Two charging plugs hang on each outdoor column, and each has a handle in two halves that meet in the plug's upright middle plane; this is the left half, 2,000 a year. Measured from the rear face of the plug's front flange, 72 x 102 mm, and from that flange's middle, a clamping plate of 59 x 90 begins 3 behind the face and traps the handle's front end, the contacts reach 27 behind it, and a cable with a 21 sheath leaves at 145 behind and 93.5 below, sloping 55 degrees downward, through a rubber boot with a neck 32 across and 3 long. One hand pulls the plug with up to 60 N at -25 to 35 °C, a pull on the cable must not reach the contacts, and up to 950 V DC lies inside.

This half has to be a grip, a housing for live parts and a cable clamp. At 2,000 a year a mould pays, and it forms all three in one piece. I choose flame-retardant polycarbonate because of the 950 V inside, with walls of 2.5.

At the front, a lip 3 thick fills the gap behind the flange. The clamping plate overlaps it by 1.5 to 2, so the clamp holds the handle too. At the tail, the end wall is 3 thick and grips the boot's neck in a hole of 32.

Two ribs, 13 and 21 inside the outlet, are bored to 20. They bite 0.5 into the sheath all round and keep a pull off the contacts.

This half gives 13 of the grip's width of 26. Five bosses, 7 across, are cored for 3.5 mm thread-forming screws from the other half. The long sides have 2 degrees of draft, and the roots of ribs and end wall are rounded to 1.2. The grip's crown has shallow grooves and its heel a pocket.

CAD program (CadQuery, mm):

```python
"""Left shell. z runs backward from the flange's front face, 5 before the brief's datum, and y upward; the carrier is the clamping plate."""

from math import dist, radians, tan
import cadquery as cq

WALL, DRAFT = 2.5, 0.7  # of the mouldings
NOSE_T = 5
BOOT_NECK, CLAMP_RIBS = 32, (13, 21)  # the ribs lie this far inside the outlet
CARRIER_Z = 8
BARREL = [((5, 49), (5, -49), 33, 24), ((30, 44.5), (25, -49), 32, 23), ((62, 26), (45, -52), 31, 21),
          ((92, -10), (68, -62), 30, 18), ((134, -41), (98, -82), 29.5, 14), ((174, -76.5), (126, -110.5), 29.5, 12)]
GRIP = [((24, 41), (24, 12), 13, 11), ((75, 37), (72, 9), 13, 11), ((120, 27), (111, 1), 13, 11),
        ((165, 4), (149, -19), 13, 11), ((192, -15), (160, -48), 13, 11), ((218, -39), (169, -83.5), 13, 11, 3.5)]
GRIP_GROOVES = [(146, 15, 27), (172, -0.5, 34), (194, -16.5, 38), (211, -32, 43)]  # (z, y) on the crown, and its slope
HEEL_LEDGE, HEEL_DEEP, HEEL_RAMP = -18, 12, 8  # the pocket in the grip's heel: its lower wall, its depth, and where its floor starts to rise
SHELL_ROOT_R, LIP_ROOT_R = 1.2, 0.8  # inside, at the end walls and ribs; at the lip, beside the carrier
SHELL_SCREWS = [(74, 23), (128, 9), (178, -24), (52, -41.5), (108, -80)]  # (z, y)
SHELL_GATE = (-109, 126.6)  # (y, z) at the lowest edge
CABLE_D = 21


def outline(points):
    """A polygon; a third number rounds that corner."""
    wire = cq.Wire.makePolygon([cq.Vector(p[0], p[1], 0) for p in points], close=True)
    for p in points:
        if len(p) == 3:
            spot = cq.Vector(p[0], p[1], 0)
            corner = min(wire.Vertices(), key=lambda v: (v.Center() - spot).Length)
            wire = wire.fillet2D(p[2], [corner])
    return wire


def prism(plane, wire, depth):
    return cq.Workplane(plane).add(wire.moved(cq.Location(plane))).toPending().extrude(depth)


def tilted(plane, offset, turn):
    """The plane moved by offset, then turned about its own y."""
    return cq.Workplane(plane).transformed(rotate=(0, turn, 0), offset=offset).plane


def beyond(plane):
    """All the space on the plane's upper side."""
    return cq.Workplane(plane).box(600, 600, 600, centered=(True, True, False))


def new_edges(body, *parts):
    """The body's edges right of the parting that lie on no edge of the parts it was made from."""
    old = cq.Compound.makeCompound([edge for part in parts for edge in part.edges().vals()])

    def is_new(edge):
        middle = edge.positionAt(0.5)
        return middle.x > 0 and cq.Vertex.makeVertex(*middle.toTuple()).distance(old) > 0.01

    return body.edges().filter(is_new)


def station_plane(upper, lower):
    """The plane of a shell's station: y toward its upper point, z away from the nose."""
    (z1, y1), (z2, y2) = upper, lower
    return cq.Plane((0, (y1 + y2) / 2, (z1 + z2) / 2), (1, 0, 0), (0, z2 - z1, y1 - y2))


OUTLET = station_plane(*BARREL[-1][:2])
HEEL = tilted(station_plane(*GRIP[-1][:2]), (0, 0, 0.5), -DRAFT)


def shell_body(stations, wall=0, first=0, last=0):
    """A smooth half body through the stations, drafted along x and reaching past the parting. With wall: the room inside it."""
    lean, past = tan(radians(2)), 3 + wall
    sections = []
    for k, (upper, lower, half, *radii) in enumerate(stations):
        high, wide = dist(upper, lower) / 2 - wall, half - wall
        corner = high - wide * lean
        shape = outline([(-past, -high - past * lean), (wide, -corner, radii[-1] - wall), (wide, corner, radii[0] - wall), (-past, high + past * lean)])
        shift = first / 2 * (k == 0) + (1 - last) * (k == len(stations) - 1)
        sections.append(shape.moved(cq.Location(station_plane(upper, lower)) * cq.Location(cq.Vector(0, 0, shift))))
    body = cq.Workplane(obj=cq.Solid.makeLoft(sections))
    body = body.cut(beyond(tilted(station_plane(*stations[-1][:2]), (0, 0, -last), DRAFT)))
    if first:
        body = body.intersect(beyond(tilted(station_plane(*stations[0][:2]), (stations[0][2] - wall, 0, first), -DRAFT)))
    return body


def shell_room(stations, first, last):
    """The room inside a half body, rounded where it meets an end wall."""
    room = shell_body(stations, WALL, first, last)
    for station, radius in [(stations[-1], SHELL_ROOT_R)] + [(stations[0], LIP_ROOT_R)] * bool(first):
        origin = station_plane(*station[:2]).origin.toTuple()
        end = room.faces("%PLANE").faces(cq.selectors.NearestToPointSelector(origin))
        room = end.edges().filter(lambda e: e.positionAt(0.5).x > 0).fillet(radius)
    return room


def heel_arch():
    return outline([(-2, HEEL_LEDGE - 0.2), (10, HEEL_LEDGE, 1), (10, 19, 18), (-2, 29)])


def heel_slot():
    return outline([(-2, -30.2), (10, -30, 1), (10, -22, 1), (-2, -21.8)])


def heel_pocket(x, reach, wall=0):
    """The deep part of the heel's arch from the side, drafted from x on."""
    ledge, deep, ramp = HEEL_LEDGE + 0.3 - wall, HEEL_DEEP + wall, HEEL_RAMP + wall / 2
    heel = station_plane(*GRIP[-1][:2])
    across = cq.Location(cq.Plane(heel.toWorldCoords((x, 0, 0)), heel.yDir, heel.xDir))
    root = outline([(ledge, -1), (ledge, -deep, 1 + wall), (ramp, -deep, 3 + wall), (ramp + deep - 1, -1)])
    tip = root.offset2D(-abs(reach) * tan(radians(DRAFT)), "intersection")[0]
    return cq.Workplane(obj=cq.Solid.makeLoft([root.moved(across), tip.moved(across * cq.Location(cq.Vector(0, 0, reach)))]))


def plug_half(boss_d):
    """The right half of the handle, with its screw bosses."""
    # cored for a 3.5 thread-forming screw
    boss = (
        cq.Workplane("XZ")
        .polyline([(1.5, 0), (boss_d / 2 - 0.1, 0), (boss_d / 2 + 0.5, 45), (1.05, 45)])
        .close()
        .revolve(360, (0, 0, 0), (0, 1, 0))
        .val()
    )
    bosses = (
        cq.Workplane("YZ", origin=(-8, 0, 0))
        .pushPoints([(y, z) for z, y in SHELL_SCREWS])
        .eachpoint(lambda loc: boss.moved(loc), True)
    )

    whole = shell_room(BARREL, CARRIER_Z - NOSE_T, 3).union(shell_room(GRIP, 0, 5.5))
    pocket = heel_pocket(12, -20, WALL)
    room = new_edges(whole.cut(pocket), whole, pocket).fillet(1)
    for depth in CLAMP_RIBS:  # two bulkheads bite the cable's sheath
        plane = cq.Plane(OUTLET.toWorldCoords((0, 25, -depth)), OUTLET.xDir, OUTLET.yDir * -1)
        rib = prism(plane, outline([(-8, -0.6), (32, -1.1), (32, 1.1), (-8, 0.6)]), 60)
        room = new_edges(room.cut(rib), room, rib).fillet(SHELL_ROOT_R)
    room = room.cut(bosses)

    half = shell_body(BARREL).union(shell_body(GRIP))
    grip_core = shell_body(GRIP, 0.5)
    for z, y, slope in GRIP_GROOVES:
        groove = cq.Workplane("XY", origin=(0, y, z)).transformed(rotate=(slope, 0, 0)).box(30, 14, 1.2)
        half = half.cut(groove.cut(grip_core))
    half = half.cut(room)

    # the lip is clamped between nose and carrier
    lip = cq.Workplane("XY", origin=(0, 0, NOSE_T)).rect(56, 86).extrude(CARRIER_Z - NOSE_T).edges("|Z").fillet(19)
    half = half.cut(lip)
    half = half.cut(cq.Workplane(OUTLET).circle(BOOT_NECK / 2).extrude(-4))
    half = half.cut(cq.Workplane(OUTLET).circle((CABLE_D - 1) / 2).extrude(-(CLAMP_RIBS[-1] + 2)))
    half = half.cut(prism(HEEL, heel_arch(), -3.5))  # pointed arch in the grip's heel
    half = half.cut(heel_pocket(-2, 11))
    half = half.cut(prism(HEEL, heel_slot(), -3.5))  # and the slot under it

    # a small flat takes the gate
    gate = cq.Workplane("ZX", origin=(0, *SHELL_GATE)).transformed(rotate=(DRAFT, 0, 0)).plane
    return half.intersect(beyond(gate)).intersect(beyond("YZ"))


result = plug_half(7).mirror("YZ")
```
